On a tracked robot, a beam with two road wheels rocks through 30° at the end of a sprung arm, and this part is its pivot. The arm ends in two 6 mm steel cheeks, whose outer faces lie 18.5 mm to either side of the middle and whose holes are reamed to 20 mm; between them the beam's hub turns on two PTFE-lined bushes with a bore of 20.04 mm. At full bump the pivot carries 2.5 kN across its axis, it runs in mud and water without grease, it must not wander sideways, and 200 a year are wanted.

The bushes and cheek holes ask for a smooth 20 mm pin that doesn't rust. Stainless 303 turns cleanly and needs no coating that could wear off in the bushes. The diameter is 19.97 mm, which leaves 0.07 mm in the bushes and lets the pin slide through both cheeks.

It is 37 mm long, flush with the cheeks' outer faces. An M10 thread runs right through, so a screw with a large washer at each end keeps it in place, and the pin needs no head or groove. It can go in from either side.

The thread costs little strength. Taken as a point load between cheeks 31 mm apart, 2.5 kN bends the hollow section with about 26 MPa. Chamfers of 0.8 mm lead it into the bushes without scraping their lining.

The part in OpenSCAD (millimetres):

```openscad
// Bogie pin.

$fn = 96;

CHEEK_GAP = 25;
CHEEK_T = 6;
CHEEK_OUT = CHEEK_GAP / 2 + CHEEK_T;
PIVOT_D = 20;
PIN_D = PIVOT_D - 0.03;
BORE_D = 10;
CHAMFER = 0.8;

module pin() {
    rotate_extrude()
        polygon([
            [BORE_D / 2, -CHEEK_OUT],
            [PIN_D / 2 - CHAMFER, -CHEEK_OUT],
            [PIN_D / 2, -CHEEK_OUT + CHAMFER],
            [PIN_D / 2, CHEEK_OUT - CHAMFER],
            [PIN_D / 2 - CHAMFER, CHEEK_OUT],
            [BORE_D / 2, CHEEK_OUT]
        ]);
}

pin();
```
